Design the pinion for a small brushed motor in a servo, 100,000 a year.

Interfaces, with heights in mm from the pinion's motor-side end:
- Motor shaft ø1.5, with a 0.15 chamfer, ending at 1.8. The pinion is fitted over this end and must never slip or creep. The shaft's other end lies open at the back of the motor.
- The motor's bearing boss ends at −0.25.
- Mating wheel: acetal, 50 teeth, module 0.3, 20°, shift −0.4, already thinned for backlash; centres 9.0, height 0.35–1.35. Reduction 5 : 1.
- A fixed hood, open toward the wheel, surrounds the pinion at a radius of 2.16, with its roof at 2.15.

Duty: 15,000 rpm free, 2.6 mN m at stall, frequent reversals, some grease.

A 5 : 1 mesh with 50 teeth needs a 10-tooth pinion. With a shift of +0.4 it is 3.84 mm across, which leaves about 0.24 mm to the hood. The shift also thickens the roots of so few teeth.

Only about 0.5 mm of material remains between root and bore, and it has to stay tight on the shaft. A plastic pinion would relax there, so I choose brass C360. It cuts cleanly from bar and runs well against acetal. The blank is turned, drilled and reamed, and then hobbed on its bore so that the teeth run true.

The bore is 1.48 mm, a 0.02 mm press on the shaft, with a 0.15 mm lead-in at the motor side. The length of 1.8 mm ends flush with the shaft, so a flat punch sets the height. Meanwhile the shaft's rear end stands on an anvil, which keeps the pressing force off the inside of the motor. The pinion's length also covers the wheel's face with about 0.4 mm to spare at each end.

The model, in OpenSCAD:

```openscad
// Motor pinion.

$fn = 96;

MODULE = 0.3;
PINION_TEETH = 10;
SHIFT = 0.4;
ALPHA = 20;
PINION_L = 1.8;
PINION_BORE = 1.48;
PINION_BREAK = 0.15;
PINION_LEAD = 0.15;

FLANK_STEPS = 16;
ROOT_STEPS = 24;
TIP_STEPS = 4;
eps = 0.01;

pitch = 360 / PINION_TEETH;
tip_radius = MODULE * (PINION_TEETH / 2 + 1 + SHIFT);
base = MODULE * PINION_TEETH / 2 * cos(ALPHA);
root = tip_radius - 2.25 * MODULE;
thickness = PI / 2 + 2 * SHIFT * tan(ALPHA);

function polar(radius, angle) = radius * [cos(angle), sin(angle)];

function roll(radius) = acos(min(base / radius, 1));

// Half the angle that a tooth spans at this radius.
function half(radius) =
    (thickness / PINION_TEETH + tan(ALPHA) - tan(roll(radius))) * 180 / PI
    - ALPHA + roll(radius);

// Depth of the round that spans the gap at this radius, tangent to both flanks.
function sag(radius) =
    let (gap = pitch / 2 - half(radius), slope = gap + roll(radius))
    radius * (1 - cos(gap) + sin(gap) * (1 - sin(slope)) / cos(slope));

// Where the full round of the root meets the flank.
function find_foot(radius, n = 12) =
    n == 0 ? radius : find_foot(root + sag(radius), n - 1);

// One involute tooth and the root round that follows it.
function tooth(middle) =
    let (
        foot = find_foot(root),
        start = max(foot, base),
        radii = [for (i = [0 : FLANK_STEPS])
            start + (tip_radius - start) * pow(i / FLANK_STEPS, 2)],
        tip_half = half(tip_radius),
        gap = pitch / 2 - half(foot),
        w = foot * sin(gap),
        h = foot * cos(gap) - root,
        round_r = (w * w + h * h) / (2 * h),
        sweep = 2 * atan2(h, w)
    )
    concat(
        [for (r = radii) polar(r, middle - half(r))],
        [for (i = [1 : TIP_STEPS - 1])
            polar(tip_radius, middle + tip_half * (2 * i / TIP_STEPS - 1))],
        [for (i = [FLANK_STEPS : -1 : 0])
            polar(radii[i], middle + half(radii[i]))],
        [for (i = [0 : ROOT_STEPS])
            let (t = sweep * (2 * i / ROOT_STEPS - 1))
            polar(root + round_r, middle + pitch / 2)
                - polar(round_r, middle + pitch / 2 - t)]
    );

// Involute teeth, with one tooth pointing along +x.
module gear_outline() {
    polygon([for (k = [0 : PINION_TEETH - 1]) each tooth(k * pitch)]);
}

// The turned blank.
module blank() {
    tip = tip_radius + 0.01;
    bore = PINION_BORE / 2;
    rotate_extrude()
        polygon([
            [bore + PINION_LEAD, 0],
            [tip - PINION_BREAK, 0],
            [tip, PINION_BREAK],
            [tip, PINION_L - PINION_BREAK],
            [tip - PINION_BREAK, PINION_L],
            [bore, PINION_L],
            [bore, PINION_LEAD]
        ]);
}

module motor_pinion() {
    intersection() {
        translate([0, 0, -eps])
            linear_extrude(PINION_L + 2 * eps)
                gear_outline();
        blank();
    }
}

motor_pinion();
```
